Design the planet gear for a robot wheel's two-stage gearbox; each stage has three, and one design serves both. It runs between a 24-tooth sun and a fixed 66-tooth ring, module 0.7, pressure angle 20°, with its axis 15.75 mm from the sun's. It turns on a 6 mm pin by a needle cage 6 × 9 × 8, whose needles run directly in it, and has 8.2 mm between two washers 12 across. In the slower stage three of them pass 37 Nm to their carrier. In the faster one they turn at up to 1,600 rpm. They run in grease, sealed for life, and 12,000 are needed a year.

The centre distance fixes the teeth: 2 × 15.75 / 0.7 − 24 = 21. The slower stage fixes the strength. Each planet passes 37 / 3 / 0.01575 = 783 N to its pin, half from each mesh, so a tooth carries 392 N.

I make it 8 wide, which leaves 0.2 of end play. The root stress is then about 392 / (8 × 0.7 × 0.33) = 212 MPa. Flanks and bore both see rolling contact, so the steel is 16MnCr5, hobbed and case-hardened, with the bore ground afterwards to 9.01 as the needles' raceway. Between bore and tooth root 2 mm of rim remains, nearly three modules. The teeth are thinned by 0.05 for backlash. Chamfers of 0.3 at bore and tips keep burrs off the washers and help the cage in.

The model, in build123d:

```python
"""Planet."""

import math
from build123d import *

MODULE = 0.7
PLANET_TEETH = 21
PRESSURE_ANGLE, BACKLASH = 20, 0.05
PLANET_W = 8
PLANET_BORE = 9.01


def polar(r, angle):
    return r * math.cos(math.radians(angle)), r * math.sin(math.radians(angle))


UP = (Align.CENTER, Align.CENTER, Align.MIN)


def chamfered(points):
    """A contour whose points may carry a third number: the chamfer at that corner."""
    out = []
    for k, (a, b, *size) in enumerate(points):
        if not size:
            out.append((a, b))
            continue
        for c, d, *_ in (points[k - 1], points[(k + 1) % len(points)]):
            share = size[0] / math.hypot(c - a, d - b)
            out.append((a + (c - a) * share, b + (d - b) * share))
    return out


def half_section(points, origin=0):
    """The half section of a turned piece, from (diameter, station[, chamfer]) corners."""
    with BuildSketch(Plane.XZ) as section:
        with BuildLine():
            Polyline(*chamfered([(d / 2, z - origin, *c) for d, z, *c in points]), close=True)
        make_face()
    return section.sketch


def tooth_half_angle(teeth, r, backlash):
    involute = lambda a: math.tan(a) - a
    pitch_r, alpha = MODULE * teeth / 2, math.radians(PRESSURE_ANGLE)
    base_r = pitch_r * math.cos(alpha)
    return math.degrees((math.pi * MODULE / 2 - backlash) / (2 * pitch_r) + involute(alpha) - involute(math.acos(min(base_r / r, 1))))


def tooth_flank(teeth, addendum=1, dedendum=1.25, backlash=BACKLASH):
    """(radius, half angle) up one involute flank, from the root to the tip."""
    pitch_r = MODULE * teeth / 2
    root_r, tip_r = pitch_r - dedendum * MODULE, pitch_r + addendum * MODULE
    start_r = max(root_r, pitch_r * math.cos(math.radians(PRESSURE_ANGLE)))
    radii = [root_r] * (start_r > root_r) + [start_r, (start_r + tip_r) / 2, tip_r]
    return [(r, tooth_half_angle(teeth, r, backlash)) for r in radii]


def gear_sketch(teeth, flank):
    """A spur gear with a tooth on +X."""
    step = 360 / teeth
    with BuildSketch() as gear:
        with BuildLine():
            for k in range(teeth):
                rise, fall = ([polar(r, k * step + side * a) for r, a in flank] for side in (-1, 1))
                for side in (rise, fall):
                    ThreePointArc(*side[-3:])
                    if len(side) > 3:
                        Line(*side[:2])
                ThreePointArc(rise[-1], polar(flank[-1][0], k * step), fall[-1])
                ThreePointArc(fall[0], polar(flank[0][0], (k + 0.5) * step), polar(flank[0][0], (k + 1) * step - flank[0][1]))
        make_face()
    return gear.sketch


def tip_d(teeth):
    return MODULE * (teeth + 2)


def ring_section(bore, d, length, inner=0.3, outer=0.3):
    return [(bore, 0, inner), (d, 0, outer), (d, length, outer), (bore, length, inner)]


PLANET_BLANK = ring_section(PLANET_BORE, tip_d(PLANET_TEETH), PLANET_W)


def tooth_gaps(teeth, width):
    with BuildPart() as gaps:
        Cylinder(tip_d(teeth), width, align=UP)
        extrude(gear_sketch(teeth, tooth_flank(teeth)), width, dir=(0, 0, 1), mode=Mode.SUBTRACT)
    return gaps.part


with BuildPart() as planet:
    revolve(half_section(PLANET_BLANK), Axis.Z)
    add(tooth_gaps(PLANET_TEETH, PLANET_W), mode=Mode.SUBTRACT)

result = planet.part
```
